Datum: x from centreline, y back from guard's crown, z above floor; mm.
- Front half of a speaker cabinet, carrying nearly everything; 60,000 a year, indoors, stored to -10 °C.
- Rear shell: seam y32, outline 173×403 from z17, corners R27; lip 1.1 thick, set in 1.3 from the outline, reaches 3 forward; screws x±61, z75/165/255/345, faces y52.
- Steel guard: 151.7×333.7, centre z206, R255; screws x±61, z51/361, seat backs y10.2; rim squeezes 3 mm foam to 1.95.
- Two loudspeakers, z130/255: opening Ø93, screws 81.5 square, flange y43.2, foam face y42; 133 N each.
- Light bars, x0/±46: screws z55.5/343.5 (y19) and z199.5, ±17.5 (y18); plugs 11.8×4.5.
- Board carrier: screws x±53, z388.6, y20.1; 40 N push.
- Main board: 1.2 thick from z388; slides in by its edges at x±49, y3.1 to 19.
- Fascia: 120×36.5×1.5, centre z396.2, back y0.5.
- Key strip: eyes Ø1.7 at (-24,376.9), (19.4,376.9), seat y2.9; four caps 6.4×3 from (-17,386), pitch 9.8.
- Through panel (x,z): microphone Ø9.6 (-25,395.5); display 31×10 (-2,403); USB 14.4×7 (25.3,392.9); knob flange 9×5, 2 travel (-28.7,385.7); board edge x-9.5 to 45.2, z388 to 391.8 with its sockets.

Nearly every neighbour is fixed from the front or from behind, so the shell is a shallow tray that opens along one pull. It is moulded in ABS with a 2.4 mm wall, gated at the middle of one side. No opening needs a slide.

The baffle's front lies at y 26. Flared collars rise behind it to y 40.65, which leaves 1.35 mm for the loudspeakers' 2 mm foam. Webs 1.5 mm thick tie each collar to its four screw bosses, which take 133 / 4 = 33 N each.

The guard's recess is 0.6 mm larger all round. Cooled by 30 K, the plastic shrinks about 0.7 mm more than the steel over its length, and 1.2 mm is there. A ledge 3.4 mm wide at its narrowest carries the foam.

Screw bosses are 7 mm across at the tip, cored with 2.9 mm pilots. Small caps behind the baffle keep the light bars' pilots blind, so they do not leak air. Ribs beside the carrier's bosses widen its seat, so that it rocks less under a plug's push.

CAD program (FreeCAD, mm):

```python
"""Front shell."""

import math

import FreeCAD as App
import Part
from FreeCAD import Vector

WIDTH, TOP, BOTTOM, CORNER = 173, 420, 17, 27
SEAM = 32
WALL, DRAFT, PIN_DRAFT = 2.4, 2, 0.6
LIP, LIP_H, LIP_PLAY = 1.1, 3, 0.2  # stepped seam
BOW = 255  # radius of the grille's face
FIELD_R, RIM_R = BOW + 0.4, BOW + 3.3
RIM_W, RIM_EDGE, RIM_INNER = 9.6, 5.5, 2
PAD_W, PAD_PROUD, PAD_CORNER, PAD_EDGE, PAD_SETBACK, PAD_CROWN = 128, 4, 7, 2, 0.9, 900
BROW_Z, BROW_R, CHIN_Z = 375, 600, 35.5
BAFFLE, LEDGE, RIM_PLAY = 26, 4, 0.6  # the ledge under the grille's rim, and the play round it
BAFFLE_BACK = BAFFLE + WALL
SCREW_L = 13
PILOT = 2.8
BOSS = 7
CASE_SCREWS = [(x, 75 + 90 * k) for x in (-61, 61) for k in range(4)]
TOWER_Y = 52
GRILLE_W, GRILLE_H, GRILLE_Z, GRILLE_CORNER = 151.7, 333.7, 206, 3
GRILLE_T = 0.6
GRILLE_RIM = 4
POST_X = 61
POST_Z = 155
SEAT_DEEP = 2.2
SEAT_Y = BOW - math.sqrt(BOW**2 - POST_X**2) + SEAT_DEEP
GRILLE_POSTS = [(i * POST_X, GRILLE_Z + k * POST_Z) for i in (-1, 1) for k in (-1, 1)]
FOAM_T = 3
FOAM_SQUEEZE = 1.05
FOAM_L = 318
RIM_Y = BOW - math.sqrt((BOW - GRILLE_RIM) ** 2 - ((GRILLE_W - GRILLE_T) / 2) ** 2)  # where the rim ends at the sides
LEDGE_Y, LEDGE_R = RIM_Y + FOAM_T - FOAM_SQUEEZE, BOW - GRILLE_RIM - FOAM_T + FOAM_SQUEEZE  # level at the sides, bowed at the ends
BAR_XS = (-46, 0, 46)
BAR_Z = 199.5
BAR_FRONT = 9
CELLS = 12
CELL_PITCH = 22
LADDER_H = 9
TAB_T = 1.5
STRIP_T = 1
BAR_SCREW = 144
BAR_EAR = 17.5
BAR_L = CELLS * CELL_PITCH
STRIP_Y = BAR_FRONT + LADDER_H
BAR_PILOT_END = STRIP_Y - TAB_T + SCREW_L + 0.7
LEADS_Z = BAR_Z + BAR_L / 2
SLOT_W = 13
SLOT_H = 6
NOTCH_W = 4.4
NOTCH_H = 1
END_SCREWS = [(x, BAR_Z + k * BAR_SCREW) for x in BAR_XS for k in (-1, 1)]
EAR_SCREWS = [(x + i * BAR_EAR, BAR_Z) for x in BAR_XS for i in (-1, 1)]  # between the drivers
BAR_SCREWS = END_SCREWS + EAR_SCREWS
DRIVER_ZS, DRIVER_Y, HORN_FLARE = (130, 255), 44, 10
DRIVER_CUT = 93
DRIVER_PITCH = 81.5
FLANGE_T = 0.8
GASKET_T = 1.2
SEAL_T = 2
SEAL_SQUEEZE = 0.65
SEAL_Y = DRIVER_Y - FLANGE_T - GASKET_T
HORN_Y = SEAL_Y - SEAL_T + SEAL_SQUEEZE
DRIVER_SCREWS = [(i * DRIVER_PITCH / 2, z + k * DRIVER_PITCH / 2) for z in DRIVER_ZS for i in (-1, 1) for k in (-1, 1)]
FASCIA_W, FASCIA_H, FASCIA_POINT, FASCIA_T, FASCIA_Y, FASCIA_Z = 120, 36.5, 8.5, 1.5, -1, 396.2
FASCIA_BACK = FASCIA_Y + FASCIA_T
GATE_ROOM = 0.5  # the recess is higher than the fascia by the stub of its gate
PANEL_BACK = FASCIA_BACK + WALL
BOARD_Z = 388
BOARD_T = 1.2
BOARD_TOP = BOARD_Z + BOARD_T
TONGUE = (-9.5, 45.2)
EAR_X = 49
RAIL_T = 1.6
RAIL_GAP = BOARD_T + 0.3
CARRIER_W = 123
CARRIER_Z = 378
LUG_Y = 20
LUG_W = 14.7
LUG_H = 19
CLAMP_X = 53
CLAMP_Z = BOARD_Z + BOARD_T / 2
KEY_XS = [-17 + 9.8 * k for k in range(4)]
KEY_Z = 386
KEY_W = 6.4
KEY_H = 3
KEY_BAR_Z = 375.7
KEY_BAR_H = 1.8
PEG_D = 1.5
PEG_EYE = 4.2
TACT_Y = 7.3
TACT_REACH = 2.75
KEY_GAP = 0.3
KEY_BACK = TACT_Y - TACT_REACH - KEY_GAP
KEY_BAR_T = KEY_BACK - PANEL_BACK
PEGS = [(x, KEY_BAR_Z + (PEG_EYE - KEY_BAR_H) / 2) for x in (KEY_XS[0] - 7, KEY_XS[-1] + 7)]
SWITCH_X = -28.7
SWITCH_Z = 385.7
JACK_X = -25
JACK_AXIS = 6.3
JACK_NOSE = 9.6
USB_X = 25.3
USB_AXIS = 3.7
USB_FLANGE = (14.4, 7)
DISPLAY_X = -2
DISPLAY_UP = 13.8
DISPLAY_W = 31
DISPLAY_H = 10
RIB_T = 1.5
RIB_H = 10


def rect(x, z, width, height, corner=0):
    """An upright rectangle round a centre: its corner points and the radius that rounds them."""
    signs = ((-1, -1), (1, -1), (1, 1), (-1, 1))
    return [Vector(x + i * width / 2, 0, z + k * height / 2) for i, k in signs], corner


def sides(points, i):
    """Directions from a corner to the one before it and to the next."""
    back = (points[i - 1] - points[i]).normalize()
    ahead = (points[(i + 1) % len(points)] - points[i]).normalize()
    return back, ahead


def grown(profile, grow):
    """The profile with all its sides moved outwards; sharp corners stay sharp."""
    points, corner = profile
    moved = []
    for i, point in enumerate(points):
        back, ahead = sides(points, i)
        moved.append(point - (back + ahead) * (grow / back.cross(ahead).Length))
    return moved, corner + grow if corner else 0


def rounded(profile, y):
    """The profile's wire at that depth, with all its corners rounded."""
    points, corner = profile
    points = [p + Vector(0, y, 0) for p in points]
    if not corner:
        return Part.makePolygon(points + points[:1])
    arcs = []
    for i, point in enumerate(points):
        back, ahead = sides(points, i)
        centre = point + (back + ahead) * (corner / back.cross(ahead).Length)
        reach = (centre - point).dot(ahead)
        middle = centre + (point - centre).normalize() * corner
        arcs.append(Part.Arc(point + back * reach, middle, point + ahead * reach))
    edges = []
    for arc, following in zip(arcs, arcs[1:] + arcs[:1]):
        edges.append(arc.toShape())
        edges.append(Part.LineSegment(arc.EndPoint, following.StartPoint).toShape())
    return Part.Wire(edges)


def drafted(profile, y, length, draft):
    """A prism on a profile in x and z, from depth y towards the front; a negative draft widens it."""
    grow = -abs(length) * math.tan(math.radians(draft))
    return Part.makeLoft([rounded(profile, y), rounded(grown(profile, grow), y - length)], True, True)


def opening(profile, y):
    """A straight cutter through a wall whose back is at that depth."""
    return Part.Face(rounded(profile, y)).extrude(Vector(0, -WALL, 0))


def cones(places, radius, y, length, draft):
    """Round drafted pins, from depth y towards the front."""
    end = radius - abs(length) * math.tan(math.radians(draft))
    way = Vector(0, -math.copysign(1, length), 0)
    return [Part.makeCone(radius, end, abs(length), Vector(x, y, z), way) for x, z in places]


def bow(radius, axis_y=BOW):
    """An upright cylinder whose near side is one of the bowed faces."""
    return Part.makeCylinder(radius, TOP + 20, Vector(0, axis_y, -10))


def front_edges(shape):
    """The edges round the foremost face."""
    return min(shape.Faces, key=lambda f: f.CenterOfMass.y).Edges


def outline(inset):
    return rect(0, (TOP + BOTTOM) / 2, WIDTH - 2 * inset, TOP - BOTTOM - 2 * inset, CORNER - inset)


def fascia_outline(grow, rise=0):
    x, z = FASCIA_W / 2, FASCIA_H / 2
    top = x - FASCIA_POINT * (z + rise) / z
    points = [(x, 0), (top, z + rise), (-top, z + rise), (-x, 0), (FASCIA_POINT - x, -z), (x - FASCIA_POINT, -z)]
    return grown(([Vector(px, 0, FASCIA_Z + pz) for px, pz in points], 1), grow)


def pad_outline(edge_z, end_z, inset, y):
    """The pad's wire at that depth: three straight sides and a shallow arc, with rounded corners."""
    way = math.copysign(1, end_z - edge_z)
    corner = PAD_CORNER - inset
    x = (PAD_W + 1) / 2 - PAD_CORNER
    # centres of the crown and of the corners on the right
    hub = Vector(0, y, end_z - way * (PAD_SETBACK + PAD_CROWN))
    foot = Vector(x, y, edge_z + way * (PAD_CORNER - 0.5))
    head = hub + Vector(x, 0, way * math.sqrt((PAD_CROWN - PAD_CORNER) ** 2 - x**2))
    out = Vector(corner, 0, 0)
    down = Vector(0, 0, -way * corner)
    up = (head - hub).normalize() * corner
    right = [
        foot + down,
        foot + (out + down).normalize() * corner,
        foot + out,
        head + out,
        head + (out + up).normalize() * corner,
        head + up,
    ]
    p = right + [Vector(-q.x, q.y, q.z) for q in reversed(right)]
    crown = hub + Vector(0, 0, way * (PAD_CROWN - inset))
    curves = [
        Part.Arc(p[0], p[1], p[2]),
        Part.LineSegment(p[2], p[3]),
        Part.Arc(p[3], p[4], p[5]),
        Part.Arc(p[5], crown, p[6]),
        Part.Arc(p[6], p[7], p[8]),
        Part.LineSegment(p[8], p[9]),
        Part.Arc(p[9], p[10], p[11]),
        Part.LineSegment(p[11], p[0]),
    ]
    return Part.Wire([c.toShape() for c in curves])


def pad(edge_z, end_z, radius, inset):
    """The raised pad that runs from edge_z to the cabinet's top or bottom, where it ends in a shallow arc."""
    root, tip = 14, -6
    narrowed = inset + (root - tip) * math.tan(math.radians(DRAFT))
    wires = [pad_outline(edge_z, end_z, inset, root), pad_outline(edge_z, end_z, narrowed, tip)]
    part = Part.makeLoft(wires, True, True).common(bow(radius - inset, radius - PAD_PROUD))
    if not inset:
        part = part.makeFillet(PAD_EDGE, front_edges(part))
    return part


def sunk(profile, radius, root=16, draft=DRAFT):
    """The room in front of a bowed floor."""
    return drafted(profile, root, root + 8, -draft).cut(bow(radius))


def front_form(inset):
    """The front shell as a solid, or with an inset the room inside it."""
    seat_w, seat_h = GRILLE_W + 2 * (RIM_PLAY + inset), GRILLE_H + 2 * (RIM_PLAY + inset)
    form = drafted(outline(inset), SEAM, SEAM + 6, DRAFT).common(bow(RIM_R - inset))
    form = form.makeFillet(RIM_EDGE - inset, front_edges(form))
    form = form.cut(sunk(outline(RIM_W - inset), FIELD_R - inset))
    if not inset:
        rim = [f for f in form.Faces if isinstance(f.Surface, Part.Cylinder) and len(f.Wires) > 1][0]
        inner = min(rim.Wires, key=lambda w: w.BoundBox.DiagonalLength)
        form = form.makeFillet(RIM_INNER, inner.Edges)
    form = form.fuse(pad(BROW_Z, TOP, BROW_R, inset)).fuse(pad(CHIN_Z, BOTTOM, BOW + PAD_PROUD, inset))
    seat_outline = rect(0, GRILLE_Z, seat_w, seat_h, GRILLE_CORNER + inset)
    form = form.cut(sunk(seat_outline, LEDGE_R - inset, LEDGE_Y + inset, PIN_DRAFT))  # ledge for the grille's rim
    if not inset:  # it is level along the sides
        form = form.cut(drafted(rect(0, GRILLE_Z, seat_w, FOAM_L + 1), LEDGE_Y, BAFFLE, -PIN_DRAFT))
    # the well behind the grille
    floor = BAFFLE + inset
    well = rect(0, GRILLE_Z, seat_w - 2 * LEDGE, seat_h - 2 * LEDGE, 4 + inset)
    form = form.cut(drafted(well, floor, BAFFLE + 6, -DRAFT))
    floor_edges = [e for e in form.Edges if all(abs(v.Y - floor) < 1e-4 for v in e.Vertexes)]
    form = form.makeFillet(1 + inset, floor_edges)
    recess = fascia_outline(0.2 + 1.5 * inset, 0 if inset else GATE_ROOM)
    return form.cut(drafted(recess, FASCIA_BACK + inset, 10, -1))


def horns(wall, root):
    """The flared collars that the drivers seal on, or with no wall their bores."""
    return cones([(0, z) for z in DRIVER_ZS], DRIVER_CUT / 2 + wall, HORN_Y, HORN_Y - root, -HORN_FLARE)


def panel_windows():
    """Openings in the wall behind the fascia."""
    jack = Part.makeCylinder(
        JACK_NOSE / 2 + 0.2, WALL, Vector(JACK_X, PANEL_BACK, BOARD_TOP + JACK_AXIS), Vector(0, -1, 0)
    )
    switch = rect(SWITCH_X, SWITCH_Z, 12.4, 5.8, 1)
    display = rect(DISPLAY_X, BOARD_TOP + DISPLAY_UP, DISPLAY_W + 0.6, DISPLAY_H + 0.6, 0.5)
    keys = rect((KEY_XS[0] + KEY_XS[-1]) / 2, KEY_Z, KEY_XS[-1] - KEY_XS[0] + KEY_W + 1, KEY_H + 1)
    tongue = rect((TONGUE[0] + TONGUE[1]) / 2, BOARD_Z - 0.3 + 4.8 / 2, TONGUE[1] - TONGUE[0] + 0.6, 4.8)
    usb = rect(USB_X, BOARD_TOP + USB_AXIS, USB_FLANGE[0] + 0.8, USB_FLANGE[1] + 0.8, 0.5)
    return [jack] + [opening(profile, PANEL_BACK) for profile in (switch, display, keys, tongue, usb)]


def carrier_lugs():
    """The board carrier's two upright lugs; the front shell's seats follow their draft."""
    lugs = []
    for i in (-1, 1):
        lug = drafted(rect(i * (CARRIER_W - LUG_W) / 2, LUG_Y + WALL / 2, LUG_W, WALL), 0, LUG_H, PIN_DRAFT)
        lug.rotate(Vector(0, 0, 0), Vector(1, 0, 0), -90)
        lug.translate(Vector(0, 0, CARRIER_Z))
        lugs.append(lug)
    return lugs


seat = LUG_Y + 0.5
# places, root, tip and floor of the pilot hole: for the rear shell, the drivers, the board carrier, the grille and the light bars
bosses = [(CASE_SCREWS, BAFFLE_BACK, TOWER_Y, BAFFLE_BACK), (DRIVER_SCREWS, BAFFLE_BACK, DRIVER_Y - FLANGE_T, BAFFLE_BACK),
          ([(-CLAMP_X, CLAMP_Z), (CLAMP_X, CLAMP_Z)], PANEL_BACK, seat, PANEL_BACK), (GRILLE_POSTS, BAFFLE, SEAT_Y + GRILLE_T, BAFFLE),
          (END_SCREWS, BAFFLE, STRIP_Y + STRIP_T, BAR_PILOT_END), (EAR_SCREWS, BAFFLE, STRIP_Y, BAR_PILOT_END)]

shell = front_form(0).cut(front_form(WALL))

# rebate for the rear shell's lip
shell = shell.cut(drafted(outline(WALL - LIP - LIP_PLAY), SEAM, LIP_H + LIP_PLAY, DRAFT))

collars = horns(WALL, BAFFLE_BACK)
for z in DRIVER_ZS:  # webs from the collars to the drivers' bosses
    for angle in (45, 135, 225, 315):
        web = drafted(rect(DRIVER_CUT / 2 + 5, z, 8, RIB_T), BAFFLE_BACK, -RIB_H, PIN_DRAFT)
        web.rotate(Vector(0, 0, z), Vector(0, 1, 0), angle)
        collars.append(web)
shell = shell.fuse(collars).cut(horns(0, BAFFLE))

# rails that the main board slides between, and T ribs that seat its carrier
ribs = []
for i in (-1, 1):
    profiles = [rect(i * (EAR_X + 0.5), CLAMP_Z + k * (RAIL_GAP + RAIL_T) / 2, 5, RAIL_T) for k in (-1, 1)]
    profiles.append(rect(i * (2 * CLAMP_X + BOSS + 1) / 2, CLAMP_Z, 3, RAIL_T))
    profiles.append(rect(i * (2 * CLAMP_X + BOSS + 4.6) / 2, CLAMP_Z, RAIL_T, LUG_H - 4))
    ribs += [drafted(profile, FASCIA_BACK + 0.5, FASCIA_BACK + 0.5 - seat, PIN_DRAFT) for profile in profiles]
shell = shell.fuse(ribs)

# caps that keep the light bars' pilot holes blind
pins = cones(BAR_SCREWS, BOSS / 2, BAFFLE_BACK, BAFFLE_BACK - BAR_PILOT_END - 1.5, DRAFT)
pilots = []
for places, root, tip, floor in bosses:
    pins += cones(places, BOSS / 2, tip, tip - root, -PIN_DRAFT)
    pilots += cones(places, PILOT / 2 + 0.05, tip, tip - floor, PIN_DRAFT)
shell = shell.fuse(pins).cut(pilots)
shell = shell.cut(carrier_lugs())

# a slot for each light bar's plug, and a notch for its leads
slots = [opening(rect(x, LEADS_Z - (NOTCH_H + SLOT_H) / 2, SLOT_W, SLOT_H, 0.5), BAFFLE_BACK) for x in BAR_XS]
notches = [opening(rect(x, LEADS_Z, NOTCH_W, NOTCH_H), BAFFLE_BACK) for x in BAR_XS]
shell = shell.cut(slots + notches)

shell = shell.cut(panel_windows())

# a flat seat for the key strip
key_seat = rect(0, KEY_BAR_Z - KEY_BAR_H / 2 - 0.1 + PEG_EYE / 2, -2 * PEGS[0][0] + PEG_EYE + 0.6, PEG_EYE)
shell = shell.cut(drafted(key_seat, PANEL_BACK, LEDGE_R - BOW - WALL, -PIN_DRAFT))

# pegs for the key strip
pegs = [Part.makeCylinder(PEG_D / 2, KEY_BAR_T + 0.6, Vector(x, PANEL_BACK, z), Vector(0, 1, 0)) for x, z in PEGS]
shell = shell.fuse(pegs)

result = shell.removeSplitter()
Part.show(result)
```
